In three of a robot's joints, a bearing hub carries the load and the servo merely hangs on that hub by its output. Something must stop the servo's case from turning with it. The datum is the servo's output axis, with y toward its tail.
- The case has two M2 threads at (±8, 34) in the face toward the frame.
- The frame offers an M3 thread at (24, 42), with a seat that can be packed to any height.
- Case and frame are at least 3 mm apart; where they are closest, the frame is open around the tail screws.
- Torque: 2 N m at stall, both ways.
- The servo settles where its hub puts it, a few tenths of a millimetre from nominal. Beyond the torque's own reaction, holding it must not load the hub's bearings or the servo's gears.
- No rattle when the torque reverses.
- Thirty a year.

The case needs holding in one direction only, round its axis, and freedom in the others. A thin strip does that, so I laser-cut the link from 1 mm 5052-H32.

The strip is 4 mm wide and runs across the tail at y = 42. There 2 N m becomes 2 / 0.042 = 48 N along it, or 12 MPa. Pushed instead of pulled, its free 28 mm would buckle only at about 280 N, even with pinned ends. Out of its plane it bends easily and follows the servo. The servo's output and the hub's bearings take the same 48 N back, sideways. With one anchor that cannot be avoided, and it is a few per cent of what the hub's 20 x 32 x 7 mm ball bearings can bear.

A leg 5 mm wide joins the strip to a 26 x 7 mm pad under the two tail screws. It sees 48 x 4.5 / 4.2 = 51 MPa at its root, well below yield. The inner corners are rounded by 1 mm.

The eye is a slot of 4.2 x 3.2 mm. It is long across the strip, where the servo settles, and close on the M3 screw along it. That screw is tightened last, so the joint is clamped without strain and cannot rattle.

CAD program (CadQuery, mm):

```python
"""Torque link. Stiff along its strip, which lies round the servo's axis, and soft every other way."""

import cadquery as cq

LEAF = 1
CLEAR_M2 = 2.3
TAIL_HOLE_X = 8
TAIL_HOLE_Y = 34
TAIL_HOLES = [(-TAIL_HOLE_X, TAIL_HOLE_Y), (TAIL_HOLE_X, TAIL_HOLE_Y)]
LINK_EYE, LINK_W = (24, 42), 4  # the torque link's anchor about the servo's axis, and its strip
LINK_SLOT = (4.2, 3.2)  # the eye is long across the strip, where the servo settles, and close on its screw along it

eye, reach = LINK_EYE
tail = (
    cq.Workplane("XY")
    .center(-1, TAIL_HOLE_Y)
    .rect(2 * TAIL_HOLE_X + 10, 7)
    .extrude(LEAF)
    .edges("|Z")
    .fillet(2)
)
riser = (
    cq.Workplane("XY")
    .center(-TAIL_HOLE_X - 3.5, (TAIL_HOLE_Y + reach) / 2)
    .rect(5, reach - TAIL_HOLE_Y + LINK_W)
    .extrude(LEAF)
    .edges("|Z")
    .fillet(1.5)
)
strip = (
    cq.Workplane("XY")
    .center((eye - TAIL_HOLE_X - 3.5) / 2, reach)
    .rect(eye + TAIL_HOLE_X + 3.5, LINK_W)
    .extrude(LEAF)
)
anchor = cq.Workplane("XY").center(*LINK_EYE).circle(4.5).extrude(LEAF)

link = (
    tail.union(riser)
    .union(strip)
    .union(anchor)
    .edges("|Z")
    .filter(lambda e: abs(e.Center().x + TAIL_HOLE_X + 1) < 0.1)
    .fillet(1)
)
link = (
    link.copyWorkplane(cq.Workplane("XY"))
    .pushPoints([LINK_EYE])  # this screw is tightened last
    .slot2D(*LINK_SLOT, 90)
    .cutBlind(LEAF)
)
link = (
    link.copyWorkplane(cq.Workplane("XY"))
    .pushPoints(TAIL_HOLES)
    .circle(CLEAR_M2 / 2)
    .cutBlind(LEAF)
)

result = link
```
